Where a robot's hose arm meets its body, a collar must hold the hose's metal ferrule to the 4 mm wall and let it turn; two arms a robot make 120 a year. With the wall's outer face as datum, the ferrule has a 16 mm rim 2 mm thick against the wall, then tapers at 45 degrees to 14 mm and ends 14 mm out, where the hose must be free to bend; the wall has two 3.4 mm holes, one above the other and 22.6 mm apart, which are reached from inside. Indoors, a visitor may tug the arm with 100 N.

The hose has to bend right where the ferrule ends, so the fitting is only 13 mm long and stops 1 mm short of that.

Its bore traps the ferrule's rim against the wall: 16.6 mm wide for the first 2.1 mm, then a 45 degree cone down to 14.4 mm. That leaves 0.4 mm endways, until the two cones meet, and 0.2 mm round the barrel, enough to turn freely. The cone also lets the part print in PETG, wall side down, without support.

Two pilots, 2.3 mm wide and 11 deep, take 2.9 x 13 tapping screws from inside the body, which get 9 mm of thread. A straight 100 N tug is 50 N a screw, and across the printed layers only 100 N / 640 mm² = 0.16 MPa. An outside diameter of 32 mm leaves 3.5 mm of plastic outside each pilot. The outer rim has a 2 mm chamfer, as hands touch it.

The model, in build123d:

```python
"""Shoulder fitting. It is short, to leave the hose room for a wide bend."""

from build123d import *

FITTING_D = 32
FITTING_SCREWS = 22.6
FERRULE_D = 14
FERRULE_COLLAR = 16
FERRULE_COLLAR_T = 2
SHOULDER_FITTING_L = 13
UP = (Align.CENTER, Align.CENTER, Align.MIN)
FLIP = Rot(180, 0, 0)
SIDES = (1, -1)


def fitting_bore(length):
    """Half the room for a ferrule, whose collar turns between the fitting and the wall."""
    bore, collar = (FERRULE_D + 0.4) / 2, (FERRULE_COLLAR + 0.6) / 2
    with BuildSketch(Plane.XZ) as section:
        Polygon((0, 0), (collar, 0), (collar, FERRULE_COLLAR_T + 0.1), (bore, FERRULE_COLLAR_T + 0.1 + collar - bore), (bore, length),
                (0, length), align=None)
    return section.sketch


FITTING_PILOTS = [Pos(s * FITTING_SCREWS / 2, 0, 0) * FLIP for s in SIDES]

with BuildPart() as fitting:
    Cylinder(FITTING_D / 2, SHOULDER_FITTING_L, align=UP)
    chamfer(fitting.edges().group_by(Axis.Z)[-1], 2)
    revolve(fitting_bore(SHOULDER_FITTING_L), axis=Axis.Z, mode=Mode.SUBTRACT)
    with Locations(*FITTING_PILOTS):
        Hole(2.3 / 2, 11)

result = fitting.part
```
